- Closes the rear of a servo motor, and carries its rear bearing, brake and power connection. Stations run rearward from the joint with the housing; the axis is the other datum. Right is as seen from behind, and angles run anticlockwise from there.
- Housing: 126 square, register 121 diameter and 9 deep; four M6 tie rods on a 95 square.
- Bearing: 52 outside, stations 17 to 32, free to slide, with 2.9 of washers behind; 1.2 kN radial.
- Brake: 114.9 diameter, seated at station 40; four M5 screws at radius 51, 34° from level and every 90° on, which need 14 of thread; 33 N m.
- Rear cover: joint at 67, centred on 139 diameter; four M5 on a 116 square.
- Plug housing: on a flat 62 above the axis; M4 screws 26.5 to either side, at stations 7 and 54.5. Leads pass down through it.
- Dowels of 3: to the housing, 26 right of the axis and 59.5 below it; to the brake, at radius 53 and 279°.
- Leads: two connectors at station 70, each on one M3 at radius 63.1, at 76.5° and 168.5°; a sleeve of 5 through the web for the thermistors' leads, at radius 51 and 154°; an M4 under the plug housing for the earth lead, 14 right at station 36, and an M4 on top for an outer earth, 45 right at station 58.
- IP65, up to 125 °C, light weight. 1,500 a year.

Five neighbours meet here, so one casting locates them all. A356 in a gravity die keeps it light, and 1,500 a year carries that die. Draft is 1° outside and 2° in the pockets.

A web from station 32 to 40 parts the bearing from the brake. At 8 thick it can't take 14 of thread, so four bosses reach forward to station 18, each tied to the bearing's boss by a rib.

The spigot, 120.92 across and 8 long, carries an O-ring and is turned from the same side as the bearing seat. From the rear, a pocket of 115 centres the brake with 0.05 a side, and a pilot 3 long centres the cover.

The cover's screws lie at the very corners of the square body, so four ears give their threads a wall. The tie rods' nuts sink into counterbores, with O-ring seats below them. The top is milled flat at 62, with a recess for a gasket and two openings for leads.

The model, in FreeCAD:

```python
"""Rear shield. z is the station and y is up; only HOUSING_AT, SHIELD_AT and PLUG_AT count from the motor's front flange."""

import math
import FreeCAD as App
import Part
from FreeCAD import Vector

DRAFT = 1
POCKET_DRAFT = 2
BLEND = 1.6  # inside corners of the die castings
ALLOY_STOCK = 1.5
LEAD_IN = 0.6
EDGE_BREAK = 0.4  # on the shields' edges that a hand meets
SPIGOT_PLAY = 0.08
PITCH = {3: 0.5, 4: 0.7, 5: 0.8, 6: 1, 20: 1.5}
CLEARANCE = {3: 3.4, 4: 4.5, 5: 5.5, 6: 6.6}
HOUSING_W, HOUSING_BEVEL = 126, 8.5
HOUSING_AT, HOUSING_L = 34, 238
GROOVES = 3
GROOVE_FIRST = 43.5
GROOVE_PITCH = 4.3
CHANNEL_FILLET = 2
STATOR_D = 118
REGISTER_D = 121
SPIGOT_L, SPIGOT_BORE = 8, 106
ORING_DEPTH = 2
ORING_SLOT = 3.4
ORING_FROM = 2
TIE_D = 6
TIE_PITCH = 95
DOWEL_D = 3
DOWEL_DEPTH = 5.5
DOWEL_PLAY = 0.05
DOWEL_SPOT = (26, -59.5)
SHIELD_L, EAR_FROM, COLLAR_FROM, REAR_D = 67, 31, 61, 148
EAR = [(40, 56), (40, 70), (54, 70), (63, 63.5), (66, 56), (66, 40), (56, 40)]
FLUTE_W, FLUTE_DEPTH = 3.2, 1  # the housing's grooves, flatter here so that the die has no thin blades
EAR_HOLE, EAR_HOLE_DEPTH = (45, 58), 6  # x and z of the outer earthing thread, M4
PAD_W, PAD_L, PAD_END, PAD_Y, PAD_CORNER = 72, 71, 60.5, 62, 5.5
WEB_FROM, WEB_TO, BRAKE_BORE = 32, 40, 115
REAR_BEARING = (25, 52, 15)  # 6205
REAR_BOSS_D, REAR_BOSS_FROM, SHAFT_HOLE = 65, 14, 27
WAVE_H = 2.4
SHIM_T = 0.5
PILOT_D, PILOT_L = 139, 3  # centres the cover
TIE_SEAT = 28
TIE_COUNTERBORE = 15
CORNER_DEPTH = 19
CORNER_WALL = 5.5
TIE_SEAL_D = 8.3
TIE_SEAL_DEPTH = 2
SCREW_BOSS_D, SCREW_BOSS_FROM, REAR_RIB_T, REAR_RIB_FROM = 12, 18, 5, 22
LEAD_SLOT_W, LEAD_SLOT_L, LEAD_SLOT_Z, LEAD_SLOT_FLOOR = 32, 12, 25, 48
BRAKE_LEAD_HOLE = 8
BRAKE_LEAD_Z = 49
EARTH_SPOT = (14, 36)
EARTH_THREAD = 7.5
DUCT_D, DUCT_DEPTH, DUCT_ANGLE = 4.8, 12, 154  # for the thermistor leads
CONNECTOR_R = 62
CONNECTOR_THREAD = 5.5
CONNECTOR_SCREW = 11.5
BRAKE_CONNECTOR_ANGLE, THERMISTOR_CONNECTOR_ANGLE = 66, 179
LEVER_ANGLE = 49  # how far the brake is turned about the axis
PLATE_DOWEL_R = 53
PLATE_DOWEL_ANGLE = 230
PLATE_DOWEL_DEPTH = 7.5
BODY_PLAY = 0.1
BRAKE_R = 51  # the brake's screws, and the duct
BRAKE_SCREW_ANGLE = -15
BRAKE_THREAD = 14
COVER_SCREWS = (116, 116)
COVER_THREAD = 13
PLUG_AT = 288
PLUG_W = 55
PLUG_STRAIGHT = 14
FOOT_SCREW_X = 26.5
FOOT_SCREW_Y = (-9, 38.5)
FOOT_THREAD = 7.1
FOOT_RECESS = 1.6
FOOT_RECESS_FRONT = -3.5
SHIELD_AT = HOUSING_AT + HOUSING_L
SEAT_FLOOR = WEB_FROM + WAVE_H + SHIM_T
FOOT_SCREWS = [(side * FOOT_SCREW_X, y) for y in FOOT_SCREW_Y for side in (-1, 1)]
AXIS = Vector(0, 0, 1)
FORWARD = Vector(0, 0, -1)
DOWN = Vector(0, -1, 0)
UPRIGHT = App.Rotation(Vector(1, 0, 0), 90)  # lays (u, v) along x and z


def tan(degrees):
    return math.tan(math.radians(degrees))


def polar(r, degrees):
    return r * math.cos(math.radians(degrees)), r * math.sin(math.radians(degrees))


def corners(width, height):
    return [(sx * width / 2, sy * height / 2) for sx, sy in ((1, 1), (-1, 1), (-1, -1), (1, -1))]


def quarters(shape, start=0):
    """Four copies round the axis."""
    return [shape.rotated(Vector(0, 0, 0), AXIS, start + 90 * k) for k in range(4)]


def outline(points, place=App.Placement()):
    """A face through (u, v) corners; a third number rounds that corner."""
    at = [place.multVec(Vector(p[0], p[1], 0)) for p in points]
    bends = []
    for k, p in enumerate(points):
        if len(p) == 2:
            bends.append([at[k]])
            continue
        u = (at[k - 1] - at[k]).normalize()
        v = (at[(k + 1) % len(at)] - at[k]).normalize()
        half = u.getAngle(v) / 2
        middle = (u + v).normalize()
        reach = p[2] / math.tan(half)
        bends.append([at[k] + u * reach, at[k] + middle * (p[2] / math.sin(half) - p[2]), at[k] + v * reach])
    edges = []
    for last, bend in zip(bends[-1:] + bends[:-1], bends):
        edges.append(Part.makeLine(last[-1], bend[0]))
        if len(bend) == 3:
            edges.append(Part.Arc(*bend).toShape())
    return Part.Face(Part.Wire(edges))


def revolved(points):
    """A turned solid, by the (radius, z) corners of half its section through the axis."""
    return outline(points, App.Placement(Vector(0, 0, 0), UPRIGHT)).revolve(Vector(0, 0, 0), AXIS, 360)


def inward(points, distance):
    """The corners of a line that far inside a convex, counterclockwise outline."""
    moved = []
    for k, (x, y) in enumerate(points):
        (x0, y0), (x1, y1) = points[k - 1], points[(k + 1) % len(points)]
        u = Vector(x - x0, y - y0, 0).normalize()
        v = Vector(x1 - x, y1 - y, 0).normalize()
        scale = distance / (1 + u.dot(v))
        moved.append((x - (u.y + v.y) * scale, y + (u.x + v.x) * scale))
    return moved


def tapered(points, z, height, taper):
    """A prism from a convex outline at z, narrowing towards its far end."""
    far = inward(points, abs(height) * tan(taper))
    ends = [Part.makePolygon([Vector(x, y, level) for x, y in ring + ring[:1]]) for ring, level in ((points, z), (far, z + height))]
    return Part.makeLoft(ends, True, True)


def hole(d, depth, mouth, way=FORWARD):
    return Part.makeCylinder(d / 2, depth, mouth, way)


def tapped(size, depth, mouth, way=FORWARD):
    """A blind thread, drilled two pitches deeper."""
    return [hole(size, depth, mouth, way), hole(size - PITCH[size], depth + 2 * PITCH[size], mouth, way)]


def broken_mouth(d, mouth, way):
    """The chamfer at the mouth of a hole."""
    return Part.makeCone(d / 2 + 2 * EDGE_BREAK, d / 2, 2 * EDGE_BREAK, mouth - way * EDGE_BREAK, way)


def spigot(face, way, bore=REGISTER_D):
    """(radius, z) corners of a spigot with its O-ring groove, from the joint face outward."""
    r, floor = (bore - SPIGOT_PLAY) / 2, bore / 2 - ORING_DEPTH
    steps = [(r, 0), (r, ORING_FROM), (floor, ORING_FROM), (floor, ORING_FROM + ORING_SLOT), (r, ORING_FROM + ORING_SLOT), (r, SPIGOT_L - LEAD_IN),
             (r - LEAD_IN, SPIGOT_L)]
    return [(radius, face + way * z) for radius, z in steps]


def bevelled_square(inset=0.0):
    """The housing's outline, or a line that far inside it."""
    half = HOUSING_W / 2 - inset
    flat = HOUSING_W / 2 - HOUSING_BEVEL - inset * tan(22.5)
    eighth = [(half, -flat), (half, flat)]
    return [(x * c - y * s, x * s + y * c) for c, s in ((1, 0), (0, 1), (-1, 0), (0, -1)) for x, y in eighth]


def side_grooves(width, depth, z, length, taper):
    """Three with round floors beside each corner of the housing's outline."""
    x = HOUSING_W / 2 + width / 2 - depth
    grooves = []
    for y in [side * (GROOVE_FIRST + k * GROOVE_PITCH) for side in (-1, 1) for k in range(GROOVES)]:
        ends = []
        for level, r in ((z, width / 2), (z + length, width / 2 - length * tan(taper))):
            a, b = Vector(x + width, y + r, level), Vector(x, y + r, level)
            c, d = Vector(x, y - r, level), Vector(x + width, y - r, level)
            floor = Part.Arc(b, Vector(x - r, y, level), c).toShape()
            ends.append(Part.Wire([Part.makeLine(a, b), floor, Part.makeLine(c, d), Part.makeLine(d, a)]))
        grooves += quarters(Part.makeLoft(ends, True, True))
    return grooves


def corner_channels(wall, z, length, taper):
    """Between the housing's wall and the round middle, with rounded corners."""
    half, flat = bevelled_square(wall + CHANNEL_FILLET)[1]
    reach = HOUSING_W / 2 + CHANNEL_FILLET
    tip = math.sqrt(reach ** 2 - half ** 2)
    lean = math.degrees(math.atan2(tip, half))
    # centre, first and last angle of each rounded corner
    bends = [(half, tip, lean - 180, 0), (half, flat, 0, 45), (flat, half, 45, 90), (tip, half, 90, 270 - lean)]
    ends = []
    for level, r in ((z, CHANNEL_FILLET), (z + length, CHANNEL_FILLET - length * tan(taper))):
        arcs = [[Vector(x, y, level) + Vector(*polar(r, angle), 0) for angle in (first, (first + last) / 2, last)] for x, y, first, last in bends]
        edges = [Part.Arc(*arcs[0]).toShape()]
        for before, arc in zip(arcs, arcs[1:]):
            edges += [Part.makeLine(before[2], arc[0]), Part.Arc(*arc).toShape()]
        edges.append(Part.Arc(arcs[3][2], Vector(*polar(reach - r, 45), level), arcs[0][0]).toShape())
        ends.append(Part.Wire(edges))
    return quarters(Part.makeLoft(ends, True, True))


def ears():
    return [[(sx * x, sy * y) for x, y in (EAR if sx * sy < 0 else EAR[::-1])] for sx, sy in corners(2, 2)]


def over_ears(inset):
    """A line that far inside the outline over all four ears."""
    return inward([(sx * x, sy * y) for sx, sy in corners(2, 2) for x, y in EAR[2:5][::-round(sx * sy)]], inset)


SHIELD_BRAKE_SCREWS = [polar(BRAKE_R, LEVER_ANGLE + BRAKE_SCREW_ANGLE + 90 * k) for k in range(4)]
SHIELD_PLATE_DOWEL = polar(PLATE_DOWEL_R, LEVER_ANGLE + PLATE_DOWEL_ANGLE)
PLUG_FROM = PLUG_AT - SHIELD_AT
PAD_THREADS = [(x, PLUG_FROM + y) for x, y in FOOT_SCREWS]
EAR_HOLE_Y = EAR[1][1] - (SHIELD_L + ALLOY_STOCK - EAR_HOLE[1]) * tan(DRAFT)
CONNECTORS = [(BRAKE_CONNECTOR_ANGLE, 90), (THERMISTOR_CONNECTOR_ANGLE, -90)]
CONNECTOR_SCREWS = [Vector(*polar(CONNECTOR_R, angle), 0) + Vector(*polar(CONNECTOR_SCREW, angle + turn), 0) for angle, turn in CONNECTORS]


def shield_top(z):
    """The height of the cast top face, which rises with its draft."""
    return HOUSING_W / 2 + z * tan(DRAFT)


def foot_recess(place):
    """The seat of the plug housing's gasket. In plan: square in front, half round behind."""
    half, front, r = PLUG_W / 2, FOOT_RECESS_FRONT, PAD_CORNER
    nick = r * (1 - math.sqrt(0.5))
    plan = [(-half, PLUG_STRAIGHT), (-half, front + r), (-half + nick, front + nick), (-half + r, front),
            (half - r, front), (half - nick, front + nick), (half, front + r), (half, PLUG_STRAIGHT), (0, PLUG_STRAIGHT + half)]
    p = [place.multVec(Vector(u, v, 0)) for u, v in plan]
    return Part.Face(Part.Wire([
        Part.makeLine(p[0], p[1]),
        Part.Arc(p[1], p[2], p[3]).toShape(),
        Part.makeLine(p[3], p[4]),
        Part.Arc(p[4], p[5], p[6]).toShape(),
        Part.makeLine(p[6], p[7]),
        Part.Arc(p[7], p[8], p[0]).toShape(),
    ]))


def ear_roots(shape):
    """The edges where the ears spring from the body."""
    def on_body(v):
        x, y = abs(v.X), abs(v.Y)
        # the ears' outer corners lie within the square but beyond its bevels
        return v.Z > EAR_FROM - 0.01 and max(x, y) < shield_top(v.Z) + 0.01 and x + y < HOUSING_W - HOUSING_BEVEL / 2

    return [e for e in shape.Edges if e.CenterOfMass.z < SHIELD_L and all(on_body(v) for v in e.Vertexes)]


def boss_roots(shape):
    """The edges where the screw bosses spring from the wall and the web."""
    roots = []
    for x, y in SHIELD_BRAKE_SCREWS:
        for e in shape.Edges:
            centre = e.CenterOfMass
            near = all(math.hypot(v.X - x, v.Y - y) < SCREW_BOSS_D / 2 + 0.6 and SCREW_BOSS_FROM - 0.1 < v.Z < WEB_FROM + 1.1 for v in e.Vertexes)
            # the free rim of the boss stays sharp
            if near and (centre.z > SCREW_BOSS_FROM + 0.1 or math.hypot(centre.x, centre.y) > BRAKE_R):
                roots.append(e)
    return roots


def shield_casting():
    """Gravity die casting, parted at the back of the collar."""
    s, parting = ALLOY_STOCK, SHIELD_L + ALLOY_STOCK
    front, back, seat = -SPIGOT_L - s, parting + PILOT_L, REAR_BEARING[1] / 2 - s
    rough_spigot = [(0, front), (REGISTER_D / 2 + s, front), (REGISTER_D / 2 + s + 0.3, 0), (STATOR_D / 2, 0)]
    collar = [(STATOR_D / 2, COLLAR_FROM), (REAR_D / 2 - 0.2, COLLAR_FROM, 1.5), (REAR_D / 2, parting)]
    rough_pilot = [(PILOT_D / 2 + s + 0.2, parting, BLEND), (PILOT_D / 2 + s, back), (0, back)]
    lead_room = [(0, front), (SPIGOT_BORE / 2, front), (SPIGOT_BORE / 2 - 1.4, WEB_FROM, 3), (REAR_BOSS_D / 2 + 0.7, WEB_FROM, 3)]
    bearing_boss = [(REAR_BOSS_D / 2, REAR_BOSS_FROM - s), (seat, REAR_BOSS_FROM - s), (seat - 0.7, SEAT_FLOOR - s, 2), (0, SEAT_FLOOR - s)]
    brake_pocket = [(0, WEB_TO + s), (BRAKE_BORE / 2 - s - 1, WEB_TO + s, 2), (BRAKE_BORE / 2 - s, back), (0, back)]

    casting = tapered(bevelled_square(-parting * tan(DRAFT)), parting, -parting - s, DRAFT)
    casting = casting.fuse([tapered(ear, parting, EAR_FROM - parting, DRAFT) for ear in ears()]).removeSplitter()
    casting = casting.makeFillet(BLEND, ear_roots(casting))
    # the die breaks the ears' front edges
    rim = Part.makeBox(REAR_D, REAR_D, 3 * EDGE_BREAK, Vector(-REAR_D / 2, -REAR_D / 2, EAR_FROM - EDGE_BREAK))
    tips = over_ears((parting - EAR_FROM) * tan(DRAFT) - EDGE_BREAK)
    casting = casting.cut(rim.cut(tapered(tips, EAR_FROM + 2 * EDGE_BREAK, -3 * EDGE_BREAK, 45)))
    # the housing's grooves run on to the ears
    casting = casting.cut(side_grooves(FLUTE_W, FLUTE_DEPTH, -s, EAR_FROM - BLEND + s, DRAFT / 2))
    casting = casting.fuse(revolved(rough_spigot + collar + rough_pilot)).removeSplitter()
    casting = casting.cut(revolved(lead_room + bearing_boss))
    casting = casting.cut(revolved(brake_pocket))
    # the corners are cored from both ends, round the tie rods
    casting = casting.cut(corner_channels(CORNER_WALL, -s, CORNER_DEPTH + s, POCKET_DRAFT))
    casting = casting.cut([Part.makeCone(TIE_COUNTERBORE / 2 - 2 * s, TIE_COUNTERBORE / 2 - s, back - TIE_SEAT - s, Vector(x, y, TIE_SEAT + s))
                           for x, y in corners(TIE_PITCH, TIE_PITCH)])
    # bosses for the brake's screws, each tied to the bearing boss by a rib
    root, height = SCREW_BOSS_D / 2 + 0.5, WEB_FROM + 1 - SCREW_BOSS_FROM
    boss = Part.makeCone(root - height * tan(POCKET_DRAFT), root, height, Vector(BRAKE_R, 0, SCREW_BOSS_FROM))
    casting = casting.fuse(quarters(boss, LEVER_ANGLE + BRAKE_SCREW_ANGLE)).removeSplitter()
    casting = casting.makeFillet(BLEND, boss_roots(casting))
    middle = (REAR_BOSS_D / 2 + BRAKE_R) / 2
    rib = [(middle + x, y) for x, y in corners(BRAKE_R - REAR_BOSS_D / 2 + 4, REAR_RIB_T + 0.5)]
    rib = tapered(rib, WEB_FROM + 1, REAR_RIB_FROM - WEB_FROM - 1, POCKET_DRAFT)
    return casting.fuse(quarters(rib, LEVER_ANGLE + BRAKE_SCREW_ANGLE)).removeSplitter()


seat, pilot, pocket, back, lead = REAR_BEARING[1] / 2, (PILOT_D - BODY_PLAY) / 2, BRAKE_BORE / 2, SHIELD_L + PILOT_L, LEAD_IN
bearing_seat = [(SHAFT_HOLE / 2, SEAT_FLOOR), (seat, SEAT_FLOOR), (seat, REAR_BOSS_FROM + lead), (seat + lead, REAR_BOSS_FROM)]
motor_side = [(REAR_BOSS_D / 2 + 4, REAR_BOSS_FROM), (REAR_BOSS_D / 2 + 4, -SPIGOT_L), *spigot(0, -1)[::-1], (HOUSING_W, 0)]
cover_side = [(HOUSING_W, SHIELD_L), (pilot, SHIELD_L), (pilot, back - lead), (pilot - lead, back)]
brake_pocket = [(pocket + lead, back), (pocket, back - lead), (pocket, WEB_TO), (SHAFT_HOLE / 2, WEB_TO)]
shield = shield_casting().common(revolved(bearing_seat + motor_side + cover_side + brake_pocket))

holes = []
for x, y in corners(TIE_PITCH, TIE_PITCH):
    mouth = Vector(x, y, back)
    holes.append(hole(TIE_COUNTERBORE, back - TIE_SEAT, mouth))
    holes.append(hole(TIE_SEAL_D, back - TIE_SEAT + TIE_SEAL_DEPTH, mouth))
    holes.append(hole(CLEARANCE[TIE_D], back, mouth))
for screw in CONNECTOR_SCREWS:
    holes += tapped(3, CONNECTOR_THREAD, screw + Vector(0, 0, back))
for x, y in corners(*COVER_SCREWS):
    holes += tapped(5, COVER_THREAD, Vector(x, y, SHIELD_L))
for x, y in SHIELD_BRAKE_SCREWS:
    holes += tapped(5, BRAKE_THREAD, Vector(x, y, WEB_TO))
holes.append(hole(DUCT_D, DUCT_DEPTH, Vector(*polar(BRAKE_R, DUCT_ANGLE), WEB_TO)))
holes.append(hole(DOWEL_D, PLATE_DOWEL_DEPTH, Vector(*SHIELD_PLATE_DOWEL, WEB_TO)))
holes.append(hole(DOWEL_D + DOWEL_PLAY, DOWEL_DEPTH, Vector(*DOWEL_SPOT, 0), AXIS))
shield = shield.cut(holes)

# the pad for the plug housing, with the ways for the leads
pad = App.Placement(Vector(0, PAD_Y, 0), UPRIGHT)
pad_plan = [(x, PAD_END - PAD_L / 2 + z, PAD_CORNER) for x, z in corners(PAD_W, PAD_L)]
shield = shield.cut(outline(pad_plan, pad).extrude(Vector(0, 5, 0)))
# its sides are broken; its far end lies in the nook under the collar, where no finger reaches
slope = App.Placement(Vector(0, shield_top(-1), -1), App.Rotation(Vector(1, 0, 0), -DRAFT))
breaks = [(-PAD_W / 2, -EDGE_BREAK), (PAD_W / 2, -EDGE_BREAK), (PAD_W / 2 + 2 * EDGE_BREAK, EDGE_BREAK), (-PAD_W / 2 - 2 * EDGE_BREAK, EDGE_BREAK)]
shield = shield.cut(outline(breaks, slope).extrude(slope.Rotation.multVec(Vector(0, 0, PAD_END - PAD_CORNER + 1))))
recess = foot_recess(App.Placement(Vector(0, PAD_Y, PLUG_FROM), UPRIGHT))
shield = shield.cut(recess.extrude(Vector(0, -FOOT_RECESS, 0)))
lead_slot = [(x, LEAD_SLOT_Z + z, PAD_CORNER) for x, z in corners(LEAD_SLOT_W, LEAD_SLOT_L)]
shield = shield.cut(outline(lead_slot, pad).extrude(Vector(0, LEAD_SLOT_FLOOR - PAD_Y, 0)))

holes = [hole(BRAKE_LEAD_HOLE, PAD_Y - BRAKE_R, Vector(0, PAD_Y, BRAKE_LEAD_Z), DOWN)]
for x, z in PAD_THREADS:
    holes += tapped(4, FOOT_THREAD, Vector(x, PAD_Y, z), DOWN)
holes += tapped(4, EARTH_THREAD, Vector(EARTH_SPOT[0], PAD_Y - FOOT_RECESS, EARTH_SPOT[1]), DOWN)
holes += tapped(4, EAR_HOLE_DEPTH, Vector(EAR_HOLE[0], EAR[1][1], EAR_HOLE[1]), DOWN)
shield = shield.cut(holes)
shield = shield.cut(broken_mouth(4, Vector(EAR_HOLE[0], EAR_HOLE_Y, EAR_HOLE[1]), DOWN))

result = shield.removeSplitter()
Part.show(result)
```
